Job: a watertight socket where a flooded motor's lead enters a boat's hull. The lead ends in a round plug that is pushed up from below, and the motor must be changeable without cutting it.

Heights are from the wet face of the roof it passes through, upward into the boat. The roof is formed PC-ABS, 2.2 mm thick, with a 21.4 mm hole. The plug is 15.9 mm across and its top stands at 11.5 mm. It carries an O-ring 13 x 2 mm in a groove with a 13 mm floor, centred at 7 mm; the ring wants about a quarter of squeeze. The motor's mounting holds the plug up. Three connectors on the lead have to pass through side by side, which takes a 14 mm hole.

Design for one metre of water, fresh or salt, and for a joint to the roof that is never undone. Quantity: 200 a year.

The O-ring sets the bore. From a 13 mm groove floor to a 16 mm bore is 1.5 mm a side, which squeezes a 2 mm ring by 25%. The bore runs 12 mm deep, half a millimetre past the plug. Above it a lip 2 mm thick keeps the 14 mm hole that the connectors need. The mouth opens to 17.6 mm over the first 2 mm, so the ring slides in without being cut.

Outside, a 21 mm body leaves a 0.2 mm glue line in the roof's hole and 2.5 mm of wall round the bore. A flange 28 mm across and 2 mm thick lies on the roof's dry side and adds about 250 mm² of bond. Water at one metre pushes on the plug with only 2 N.

The piece is turned from ABS bar, which gives a smooth, true bore and bonds well to PC-ABS.

The model, in CadQuery:

```python
"""Motor gland. Bonded through the tunnel's roof; the lead's three connectors pass its lip side by side."""

import cadquery as cq

HULL_WALL = 2.2
GLAND_BORE, GLAND_D, GLAND_FLANGE, GLAND_DEPTH, GLAND_LIP = 16, 21, (28, 2), 12, (14, 2)  # the socket for the motor's lead, in the tunnel's roof

GLAND_HEIGHT = GLAND_DEPTH + GLAND_LIP[1]
GLAND_OUTSIDE = [(GLAND_D / 2 - 0.4, 0), (GLAND_D / 2, 0.4), (GLAND_D / 2, HULL_WALL), (GLAND_FLANGE[0] / 2, HULL_WALL), (GLAND_FLANGE[0] / 2, HULL_WALL + GLAND_FLANGE[1]),
                 (GLAND_D / 2, HULL_WALL + GLAND_FLANGE[1]), (GLAND_D / 2, GLAND_HEIGHT - 0.5), (GLAND_D / 2 - 0.5, GLAND_HEIGHT)]
GLAND_INSIDE = [(GLAND_BORE / 2 + 0.8, 0), (GLAND_BORE / 2, 2), (GLAND_BORE / 2, GLAND_DEPTH), (GLAND_LIP[0] / 2, GLAND_DEPTH), (GLAND_LIP[0] / 2, GLAND_HEIGHT)]
profile = GLAND_OUTSIDE + GLAND_INSIDE[::-1]

result = cq.Workplane("XZ").polyline(profile).close().revolve(360, (0, 0), (0, 1))
```
